Your part holds a ball-shaped optical scanner on a robot's tool flange. Datum is the flange's front face, the end of a 62 mm spigot that stands 5 mm high. In this face are eight M4 threads, 8 mm deep, on a 56 mm circle, and a 4 mm diamond pin on the same circle, 22.5° from a thread, 5 mm proud, which bears only against turning.

The scanner's back lies 127.7 mm in front of the datum. There a 9 mm cage wall and a 5 mm inner floor are stacked, both with a 22 mm centre bore and four M4 clearance holes on a 30 mm circle, the nearest 22.5° anticlockwise from the pin, seen from the scanner. The scanner weighs about 4 kg, centred 235 mm from the datum, and must return to the same angle after removal. Three 5 mm leads run through the middle and twist by ±455°. We make 40 cells a year, one neck in each.

All faces are round about one axis, so the neck is turned from 6061 bar, then drilled, tapped and reamed.

A 74 mm flange grips the spigot with a recess 4 mm deep. The rim ends 1 mm above the spigot's foot, so the neck seats on the datum face alone. Eight 4.5 mm holes take the screws, and a reamed 4 mm hole for the pin fixes the angle. The scanner's own screw holes let it turn on the neck by about 1° each way, so the neck stays on the scanner, and both come off at the tool flange.

The stem is 42 mm thick because of the threads in its end, not the load: on the 30 mm circle M4 keeps 4 mm of metal on each side. In bending, 4 kg at 235 mm gives 9.2 N m and only 1.3 MPa. The screw heads on the flange still clear the stem by 3.5 mm.

A pilot of 21.96 mm, 13 mm long, centres cage and inner floor together. The 18 mm bore leaves the 10.8 mm bundle of leads free to twist.

The part in FreeCAD (millimetres):

```python
"""Scanner neck."""

import math
import FreeCAD as App
import Part
from FreeCAD import Vector

PITCH = {4: 0.7}
CLEARANCE = {4: 4.5}
SLIP = 0.04
EDGE = 0.5


def spigot(d):
    """The size of what slides into a bore d."""
    return d - SLIP


def polar(r, angle):
    return r * math.cos(math.radians(angle)), r * math.sin(math.radians(angle))


def circle_of(pcd, count, start=0):
    return [polar(pcd / 2, start + k * 360 / count) for k in range(count)]


def broken(profile, size=EDGE):
    """A turned section (r, z), drawn anticlockwise, with its outside corners chamfered."""
    out = []
    for before, p, after in zip(profile[-1:] + profile[:-1], profile, profile[1:] + profile[:1]):
        a = Vector(before[0] - p[0], before[1] - p[1], 0).normalize()
        b = Vector(after[0] - p[0], after[1] - p[1], 0).normalize()
        out += [(p[0] + w.x * size, p[1] + w.y * size) for w in (a, b)] if b.cross(a).z > 0.99 else [p]
    return out


def steps(*runs):
    """Points of a turned section from (diameter, from, to)."""
    return [(d / 2, z) for d, a, b in runs for z in (a, b)]


def turned(profile):
    """Revolves a section (r, z) about the z axis."""
    points = [Vector(r, 0, z) for r, z in profile]
    face = Part.Face(Part.makePolygon(points + points[:1]))
    return face.revolve(Vector(0, 0, 0), Vector(0, 0, 1), 360)


def drill(at, d, bottom, depth):
    """Cutters for like holes along z."""
    return [Part.makeCylinder(d / 2, depth, Vector(x, y, bottom)) for x, y in at]


# Tool flange
FLANGE_SPIGOT = 62
FLANGE_SCREWS = circle_of(56, 8, 0)
FLANGE_PIN = [polar(28, 22.5)]

# Scanner
MIDDLE = 235
RADIUS = 135
HUB_BORE = 22
CAGE_SCREWS = circle_of(30, 4, 45)
CAGE_IN = RADIUS * 0.79465  # a dodecahedron's inner radius

# Neck
FLANGE_D, FLANGE_THICK = 74, 10
STEM = 42
LENGTH = MIDDLE - CAGE_IN
BORE = 18
PILOT = 13  # the pilot centres the cage wall and the inner floor

NECK_SECTION = broken(steps(
    (FLANGE_D, -4, FLANGE_THICK),
    (STEM, FLANGE_THICK, LENGTH),
    (spigot(HUB_BORE), LENGTH, LENGTH + PILOT),
    (BORE, LENGTH + PILOT, 0),
    (FLANGE_SPIGOT, 0, -4),
))

# A blind thread has three pitches of core hole under it.
THREAD = 4
THREAD_DEPTH = 13
CORE_DEPTH = THREAD_DEPTH + 3 * PITCH[THREAD]

tools = drill(FLANGE_SCREWS, CLEARANCE[4], 0, FLANGE_THICK)
tools += drill(FLANGE_PIN, 4, 0, 5.5)
tools += drill(CAGE_SCREWS, THREAD, LENGTH - THREAD_DEPTH, THREAD_DEPTH)
tools += drill(CAGE_SCREWS, THREAD - PITCH[THREAD], LENGTH - CORE_DEPTH, CORE_DEPTH)

result = turned(NECK_SECTION).cut(tools[0].multiFuse(tools[1:])).removeSplitter()
Part.show(result)
```
